A reversible pump in a pool robot must send its water to one of two opposite outlets, depending on which way it spins. Your part does this unpowered.

Datum: the impeller's axis at the chamber floor; outlets along ±X, mm. The impeller is 35 across; with its screw it reaches Z 24. On the floor stands a guide ring, bore radius 34, outer radius 36, 2.5 high. Overhead is a bearing bore of 8.4 from Z 47 to 55.7. Two stop ribs, 9 high, stand at X ±48 with faces at Y 17.7. The outlets begin at X ±75, 32 wide and 31 high, centred at Z 16. A tower at Y 57.5, 13.5 across, blocks the +Y side; elsewhere radius 62 and Z 38 are free.

Flow is 6,000 l/h, swirl torque 0.068 N·m. A 12 mm finger must not reach the impeller. Pool water; 50,000 yearly.

The swirl itself can do the switching. I put an upturned cup loosely round the impeller, with one nozzle. Water leaving the nozzle gives up its swirl to the cup and turns it until the nozzle's side meets a stop. With the tower on +Y, it swings through −Y.

Acetal runs well on plastic in water. The drum's radius is 33.7 mm, 0.3 mm inside the guide ring, and a hollow spindle runs in the upper bearing with about 0.4 mm of play. Walls are 2.2 mm.

The nozzle reaches X 58 and is 35.4 mm wide outside, which sets its flank on the stops. Its underside stands 3 mm above the floor and clears the ring by 0.5 mm. The opening of about 800 mm² gives 2.1 m/s. Two vanes, 27 mm long, split it into three ways about 9 mm wide, too narrow for the finger.

The gate sits on the nozzle's end, which touches nothing.

The model, in build123d:

```python
"""Diverter. An upturned cup round the impeller. Its nozzle takes the swirl out of the water, which turns it through -Y to one outlet or the other.

Z counts from the pool floor; the chamber floor, the brief's datum, lies at Z 133.
"""

import math
from build123d import *

THIN = 2.5  # thickness of the chamber's floor
DRAFT = 1
TURRET_Z = 188.7
PLATE_Z = 130.5
PLATE_R = 77
CHAMBER_Z = PLATE_Z + THIN
DRUM_R, DRUM_T, DRUM_TOP_Z, NOZZLE_X, NOZZLE_W = 33.7, 2.2, 163.8, 58, 35.4
VANE_T, VANE_Y, VANE_L = 2, 5.4, 27  # three ways of 9 keep fingers from the impeller
GUIDE_H = 2.5
NOZZLE_Z = CHAMBER_Z + GUIDE_H + 0.5
SPINDLE_D = 8.4


def outline(plane, *corners):
    """A polygon on a plane; a corner with a third number is rounded to that radius."""
    points = [corner[:2] for corner in corners]
    anticlockwise = sum(a[0] * b[1] - a[1] * b[0] for a, b in zip(points, points[1:] + points[:1])) > 0
    with BuildSketch(plane) as sketch:
        Polygon(*(points if anticlockwise else points[::-1]), align=None)
        for u, v, *radius in corners:
            if radius:
                fillet(sketch.vertices().sort_by_distance((u, v, 0))[0], *radius)
    return sketch.sketch


def section(*corners):
    """A profile of corners (r, z), to be revolved about Z."""
    return outline(Plane.XZ, *corners)


def level(z):
    return Plane.XY.offset(z)


def slope(length, angle=DRAFT):
    return length * math.tan(math.radians(angle))


def drafted(sketch, amount, angle=DRAFT, both=False):
    """A sketch extruded with mould draft, so that it narrows away from its plane; its faces stay planes and cones."""
    with BuildPart() as solid:
        for face in sketch.faces():
            plane = Plane(face)
            ahead = Solid.extrude_taper(plane.to_local_coords(face), (0, 0, abs(amount)), angle)
            behind = ahead.mirror(Plane.XY)
            add([plane.location * prism for prism in ([ahead, behind] if both else [ahead if amount > 0 else behind])])
    return solid.part


def peg(d, root, tip, angle=DRAFT):
    """A round boss or core pin along Z, d across at its root and drafted toward its tip."""
    r = d / 2
    with BuildPart() as solid:
        revolve(section((0, root), (r, root), (r - slope(abs(tip - root), angle), tip), (0, tip)), Axis.Z)
    return solid.part


def pad(z, x, y, along_x, along_y, corner=0):
    """A rectangle about (x, y) at height z."""
    with BuildSketch(level(z)) as sketch:
        with Locations((x, y)):
            RectangleRounded(along_x, along_y, corner) if corner else Rectangle(along_x, along_y)
    return sketch.sketch


def diverter_form(inset, reach):
    """The drum with its nozzle out to x = reach; with an inset, what lies that far inside its skin."""
    with BuildSketch(level(CHAMBER_Z)) as plan:
        Circle(DRUM_R - inset)
        with Locations((reach / 2, 0)):
            Rectangle(reach, NOZZLE_W - 2 * inset)
    return drafted(plan.sketch, DRUM_TOP_Z - inset - CHAMBER_Z, 0.7 * DRAFT)


roof, tip = DRUM_TOP_Z - DRUM_T, TURRET_Z - 0.5
with BuildPart() as underpass:  # the nozzle clears the guide ring
    add(peg(2 * PLATE_R, CHAMBER_Z, NOZZLE_Z, 0))
    add(peg(2 * DRUM_R + 0.1, CHAMBER_Z, NOZZLE_Z, 0), mode=Mode.SUBTRACT)
with BuildPart() as diverter:
    add(diverter_form(0, NOZZLE_X))
    add(diverter_form(DRUM_T, NOZZLE_X + 2), mode=Mode.SUBTRACT)
    add(underpass.part, mode=Mode.SUBTRACT)
    for y in (VANE_Y, -VANE_Y):
        add(drafted(pad(roof, NOZZLE_X - 1 - VANE_L / 2, y, VANE_L, VANE_T), NOZZLE_Z - roof, 0.7 * DRAFT))
    add(peg(SPINDLE_D, DRUM_TOP_Z, tip, 0.6 * DRAFT))
    chamfer(diverter.edges().sort_by(Axis.Z)[-1], 1)
    add(peg(SPINDLE_D - 4, roof, tip - DRUM_T, 0.6 * DRAFT), mode=Mode.SUBTRACT)

result = diverter.part
```
